On the undriven side of a robot's upper arm, this part steadies the shoulder and elbow joints and carries eight lines, side by side in a row 36 mm wide, from one to the other. Measured from its inner face, which runs 1 mm from the joint housings, each joint has a ball bearing 96 mm outside and 8 mm wide starting at 5.5 mm, a 92 mm lip seal inboard of it and a spacer out to 20 mm, where a gasketed cover closes the part; the joints are 255 mm apart, and each bearing sees up to 350 N across its axis. To set a joint's zero, a 6 mm gauge pin is laid in a groove across the edges of this part and the housing, its middle 54.5 mm from the joint's axis and, with the arm upright, 45° above straight back. When the arm runs hard into its backward stop, the shoulder housing comes to about 11 mm behind the line between the joints, some 87 mm from the lower one; it is splashed with water, and 300 a year are wanted.

It is a shallow tray with a bearing ring at each end, so I sand cast it in A356, with a 5 mm floor and walls, and machine only rim, faces and seats.

- The ends have a 55 mm radius. That leaves about 7 mm of metal round each 96 mm seat, ample for 350 N.
- Both seats are bored in one set-up, which keeps the axes parallel. They are 0.02 mm under the bearing, for a light press.
- The seal's bore is 92 mm, so a 2 mm step remains as the bearing's shoulder.
- Between its ends the rear edge is drawn in to 10 mm behind the centre line. Straight sides at 55 mm would hit the housing when the arm leans back.
- Two cross ribs have notches 40 mm wide and 9 mm deep for the row of lines, with M3 threads for straps.
- Ten blind M3 threads hold the cover, and a bare boss takes an earth screw. That boss runs 13 mm down from its cast top, into the floor: at 10 mm it would hang from the rear wall over a 2 mm gap, which can't be moulded in sand or trusted with the earth. A web joins it to the rear wall, because a slit between them, 0.9 mm wide at the top, couldn't be moulded either. Its sides slope by only 3°, which leaves nearly 3 mm for the sand between it and the nearest cover screw's boss. The bare face is cut 9 mm wide, so that the earth screw's 8 mm washer and lugs clear the web.

The model, in build123d:

```python
"""Support plate. The origin lies on the shoulder axis (J2), in the robot's middle plane: Y points outward, with the inner face at y = 72, Z to the elbow axis (J3) and X to the rear."""

import math
from collections import namedtuple
from functools import cache
from build123d import *

UPPER_ARM = 255  # J2 to J3
WALL = 5
DRAFT = 1.5
STOCK = 2
LEAD_IN = 0.5
PLATE_IN = 72
WAIST_BLEND = 34
SUPPORT_R, SUPPORT_BACK, SUPPORT_RIM = 55, 10, 92
ZERO_PIN = 6
ZERO_DRUM = (54.5, 45)
EARTH_Y = 87
ARM_EARTH = (0, 118)
LINK_TAP = 7
SUPPORT_OD = 96
SUPPORT_Y = 77.5
SUPPORT_SEAL = (92, 4)
CHANNEL_X, SADDLES, STRAP_BOLTS, NOTCH_W, NOTCH_H = -22, (98, 160), 47, 40, 9
PITCH = {2.5: 0.45, 3: 0.5, 4: 0.7, 5: 0.8, 6: 1, 8: 1.25, 10: 1.5}
PRESS = 0.02  # a fine-bored seat (N6) is this much under its ball bearing, which shoulder and spacer hold both ways


def across(y, way=-1):
    """The plane at y that looks along way * Y; its x is X."""
    return Plane((0, y, 0), x_dir=(1, 0, 0), z_dir=(0, way, 0))


def polar(r, angle):
    return r * math.cos(math.radians(angle)), r * math.sin(math.radians(angle))


def ring(d, count, start=0, centre=(0, 0)):
    """Points on a bolt circle."""
    return [(centre[0] + x, centre[1] + y) for x, y in (polar(d / 2, start + 360 * k / count) for k in range(count))]


def corners(w, h, centre=(0, 0)):
    return [(centre[0] + i * w / 2, centre[1] + j * h / 2) for i, j in ((-1, -1), (1, -1), (1, 1), (-1, 1))]


def banded(circles, inset=0):
    """The face inside a band laid anticlockwise round circles (x, y, r); a negative r is a hollow."""
    circles = [(Vector(x, y), r - inset) for x, y, r in circles]
    runs = []
    for (a, ra), (b, rb) in zip(circles, circles[1:] + circles[:1]):
        way = (b - a).normalized().rotate(Axis.Z, math.degrees(math.asin(max(-1, min(1, round((ra - rb) / (b - a).length, 12))))))
        out = Vector(way.Y, -way.X)
        runs.append((a + out * ra, b + out * rb, way))
    edges = []
    for (start, end, way), following in zip(runs, runs[1:] + runs[:1]):
        if (end - start).length > 1e-4:
            edges.append(Edge.make_line(start, end))
        edges.append(Edge.make_tangent_arc(end, way, following[0]))
    return Face(Wire(edges))


def oblong(w, h, r, centre=(0, 0)):
    return banded([(x, y, r) for x, y in corners(w - 2 * r, h - 2 * r, centre)])


def disc(r, centre=(0, 0)):
    return Face(Wire.make_circle(r, Plane((*centre, 0))))


def seen_from_behind(spots):
    """Points in X and Z, for a plane that looks along +Y."""
    return [(x, -z) for x, z in spots]


def slab(face, plane, height, draft=DRAFT, edge=0):
    """A face raised from a plane with draft, its far edge rounded; a negative height goes behind the plane."""
    way = plane.z_dir * math.copysign(1, height)
    with BuildPart(mode=Mode.PRIVATE) as raised:
        extrude(plane * face, amount=abs(height), dir=way)
        if draft:
            sides = [f for f in raised.faces() if abs(f.normal_at().dot(way)) < 0.5]
            add(raised.solid().draft(sides, Plane(plane.origin, z_dir=way), draft), mode=Mode.REPLACE)
        if edge:
            fillet(raised.faces().sort_by(Axis(plane.origin, way))[-1].edges(), edge)
    return raised.part


def spun(profile, plane=Plane.XY):
    """A solid of revolution about the plane's normal, from (radius, height) or (radius, height, fillet)."""
    with BuildPart(mode=Mode.PRIVATE) as solid:
        with BuildSketch(Plane(plane.origin, x_dir=plane.x_dir, z_dir=-plane.y_dir)) as section:
            Polygon(*[p[:2] for p in profile], align=None)
            for r, z, blend in (p for p in profile if len(p) == 3):
                fillet(section.vertices().sort_by_distance((r, z))[0], blend)
        revolve(axis=Axis(plane.origin, plane.z_dir))
    return solid.part


Holes = namedtuple("Holes", "kind plane spots d depth sink pitch blind", defaults=(None, 0, False))


def drilled(plane, spots, d, depth, sink=None, blind=False):
    return Holes("drill", plane, spots, d, depth, sink, 0, blind)


def tapped(plane, spots, d, depth, blind=True, pitch=None):
    return Holes("tap", plane, spots, d, depth, None, pitch or PITCH[d], blind)


def seat(plane, d, depth, centre=(0, 0)):
    """A bore with a lead-in: H7 for the seals, N6 for the bearings."""
    return Holes("seat", plane, [centre], d, depth)


def recess(plane, d, depth, spots=((0, 0),)):
    return Holes("recess", plane, list(spots), d, depth)


def hole_solids(table):
    """What a table of holes takes out of a piece."""
    solids = []
    for h in table.values():
        r = h.d / 2
        mouth = [(h.sink[0] / 2, 0), (h.sink[0] / 2, -h.sink[1]), (r, -h.sink[1])] if h.sink else [(r + LEAD_IN, 0), (r, -LEAD_IN)] if h.kind == "seat" else [(r, 0)]
        pilot, run_out = ((h.d - h.pitch) / 2, 2.5 * h.pitch) if h.kind == "tap" else (r - 0.1, 1)
        floor = [(pilot, -h.depth), (pilot, -h.depth - run_out)] if h.blind and h.kind != "drill" else []
        side = [*mouth, (r, -h.depth), *floor]
        one = spun([(0, 0), *side, (0, side[-1][1])]).solid()
        solids += [one.moved(h.plane.location * Pos(*spot)) for spot in h.spots]
    return solids


def plate_side(r2, r3, back2, back3, inset=0):
    """An upper-arm plate: straight in front, drawn in behind between its round ends."""
    x2, x3 = back2 + WAIST_BLEND, back3 + WAIST_BLEND
    low, high = (math.sqrt((r + WAIST_BLEND) ** 2 - x ** 2) for r, x in ((r2, x2), (r3, x3)))
    return banded([(0, 0, r2), (x2, low, -WAIST_BLEND), (x3, UPPER_ARM - high, -WAIST_BLEND), (0, UPPER_ARM, r3)], inset)


def support_side(inset=0):
    return plate_side(SUPPORT_R, SUPPORT_R, SUPPORT_BACK, SUPPORT_BACK, inset)


@cache
def support_plate_skin():
    return slab(support_side(), across(SUPPORT_RIM + STOCK), SUPPORT_RIM + 2 * STOCK - PLATE_IN, edge=7)


LOBE_R = SUPPORT_OD / 2 + 3.5  # three of the cover's bosses lie over each bearing spacer
CHANNEL_SCREWS = [*(polar(LOBE_R, a) for a in (200, 285, 10)), (SUPPORT_BACK - 3.5, 129), *((-LOBE_R, z) for z in (60, 129, 190)),
                  *((x, UPPER_ARM + z) for x, z in (polar(LOBE_R, a) for a in (-10, 70, 150)))]
CHANNEL_RIM = across(SUPPORT_RIM, 1)
SUPPORT_HOLES = {
    "J2 bearing seat": seat(CHANNEL_RIM, SUPPORT_OD - PRESS, SUPPORT_RIM - SUPPORT_Y),
    "J3 bearing seat": seat(CHANNEL_RIM, SUPPORT_OD - PRESS, SUPPORT_RIM - SUPPORT_Y, (0, -UPPER_ARM)),
    "J2 seal seat": seat(across(PLATE_IN), SUPPORT_SEAL[0], SUPPORT_Y - PLATE_IN + 0.5),
    "J3 seal seat": seat(across(PLATE_IN), SUPPORT_SEAL[0], SUPPORT_Y - PLATE_IN + 0.5, (0, UPPER_ARM)),
    "J2 and J3 zero": recess(across(PLATE_IN), ZERO_PIN, 8, [ring(2 * ZERO_DRUM[0], 1, ZERO_DRUM[1], (0, z))[0] for z in (0, UPPER_ARM)]),
    "cover screws": tapped(CHANNEL_RIM, seen_from_behind(CHANNEL_SCREWS), 3, 7),
    "strap screws": tapped(CHANNEL_RIM, [p for z in SADDLES for p in ring(STRAP_BOLTS, 2, 0, (CHANNEL_X, -z))], 3, 8),
    "earth face": recess(across(EARTH_Y + STOCK, 1), 9, STOCK, seen_from_behind([ARM_EARTH])),  # clears an 8 mm washer and the lugs
    "earth screw": tapped(across(EARTH_Y, 1), seen_from_behind([ARM_EARTH]), 4, LINK_TAP),
    "blind hole": drilled(across(PLATE_IN), [(-43, 208)], 6, 8, blind=True),
}


@cache
def support_plate_room():
    top = across(SUPPORT_RIM + STOCK)
    with BuildPart() as room:
        add(slab(support_side(WALL), top, SUPPORT_RIM + STOCK - PLATE_IN - WALL, 2, edge=3))
        add([slab(disc(SUPPORT_R - 2, (0, z)), top, 20, -2) for z in (0, UPPER_ARM)], mode=Mode.SUBTRACT)
        add([slab(disc(4.5, spot), top, 20, -2) for spot in CHANNEL_SCREWS[3:7]] + [slab(disc(8, (-43, 209)), top, 20, -2)], mode=Mode.SUBTRACT)
        add([slab(oblong(80, 8, 2, (CHANNEL_X, z)), top, 20, -2) for z in SADDLES], mode=Mode.SUBTRACT)
        add(slab(banded([(*ARM_EARTH, 3.9), (6, ARM_EARTH[1], 2)]), across(EARTH_Y + STOCK), 13, -3), mode=Mode.SUBTRACT)  # the earth boss, down into the floor, and its web to the rear wall
        add([slab(disc(SUPPORT_OD / 2 - 4, (0, z)), top, 26, 2) for z in (0, UPPER_ARM)])
    return room.part


with BuildPart() as plate:
    add(support_plate_skin())
    add(support_plate_room(), mode=Mode.SUBTRACT)
    split(bisect_by=across(SUPPORT_RIM))
    split(bisect_by=across(PLATE_IN, 1))
    with Locations(*[(CHANNEL_X, SUPPORT_RIM, z) for z in SADDLES]):  # the harness lies in these notches
        Box(NOTCH_W, 2 * NOTCH_H, 14, mode=Mode.SUBTRACT)
    add(hole_solids(SUPPORT_HOLES), mode=Mode.SUBTRACT)

result = plate.part
```
